Coloured lamps inside a quadcopter's left side panel must show through four openings that stay closed to dirt; y runs aft from the craft's centre, z up from the ground and x outward, and 3,000 are needed a year. The panel is 1.6 mm thick with its inner face at x 18.4, flat from z 14 to 31.5, and its openings are 0.1 mm larger all round than these outlines: three hexagons with corners (-4, -0.9), (-2, -2), (1.8, -1.8), (4, 1), (2.4, 2), (-1.6, 1.8) about centres 7 mm apart on a line rising aft at 48°, the middle one at y -65.8, z 23, and a dart (-44.5, 28.6), (-43, 30.5), (-34, 30.8), (-34.5, 29.5). Round the hexagons the panel's outer face is sunk by 0.6 mm, which leaves a wall of 1 mm there. Behind the hexagons lies a light strip 23 x 4 mm with one lamp at each centre, which this part must carry clear of its lamps.

Four loose windows would be fiddly to glue and easy to lose, so one moulding carries them all. It is milky polycarbonate, which spreads the light and withstands knocks.

A backing 1.1 mm thick lies against the panel's inner face and gives the glue its area. It follows the slanted row of hexagons, then runs aft behind the dart, which glows more faintly because no lamp lies behind it. Its top edge stops at z = 31.3, just inside the flat part of the panel.

The four panes stand 1.6 mm out from the backing, to x = 20. The dart so ends flush with the panel's outer face, while the hexagons stand 0.6 mm proud of the sunk face round them. Each pane is drawn in by 0.1 mm all round, which makes the gap to its opening 0.2 mm.

Two posts, 1.2 x 3 mm and 1.2 mm high, stand on the inner side midway between the lamps. The strip is glued to them, so its lamps have 1.2 mm of depth and nothing shades them.

CAD program (CadQuery, mm):

```python
"""Front lens left."""

import math
import cadquery as cq

PANEL_WALL = 1.6
LAMP_AT, LAMP_PITCH, LAMP_SLOPE = (-65.8, 23), 7, 48
LAMP_PANE = [(-4, -0.9), (-2, -2), (1.8, -1.8), (4, 1), (2.4, 2), (-1.6, 1.8)]
LAMP_DART = [(-44.5, 28.6), (-43, 30.5), (-34, 30.8), (-34.5, 29.5)]
FRONT_LENS_X = 20 - PANEL_WALL
LENS_T = 1.1
LENS_POST = 1.2
PANE_PLAY = 0.2


def side(x, at=(0, 0)):
    return cq.Workplane("YZ", origin=(x, *at))


def polar(r, angle):
    return r * math.cos(math.radians(angle)), r * math.sin(math.radians(angle))


def lamp_place(k):
    y, z = polar(k * LAMP_PITCH, LAMP_SLOPE)
    return LAMP_AT[0] + y, LAMP_AT[1] + z


FRONT_PANES = [[(lamp_place(k)[0] + y, lamp_place(k)[1] + z) for y, z in LAMP_PANE] for k in (-1, 0, 1)] + [LAMP_DART]


def lens(x, backing, panes):
    """Milky panes on a backing that is glued inside the panel."""
    part = side(x).polyline(backing).close().extrude(-LENS_T)
    for points in panes:
        pane = side(x).polyline(points).close().offset2D(-PANE_PLAY / 2, "intersection").extrude(PANEL_WALL)
        part = part.union(pane)
    return part


def make_front_lens_left():
    backing = [(-75.5, 15), (-68, 15), (-55, 27.6), (-33, 27.6), (-33, 31.3), (-64, 31.3), (-75.5, 19)]
    posts = (  # two posts carry the light strip
        side(FRONT_LENS_X - LENS_T, LAMP_AT)
        .transformed(rotate=(0, 0, LAMP_SLOPE))
        .rarray(LAMP_PITCH, 1, 2, 1)
        .rect(1.2, 3)
        .extrude(-LENS_POST)
    )
    return lens(FRONT_LENS_X, backing, FRONT_PANES).union(posts)


result = make_front_lens_left()
```
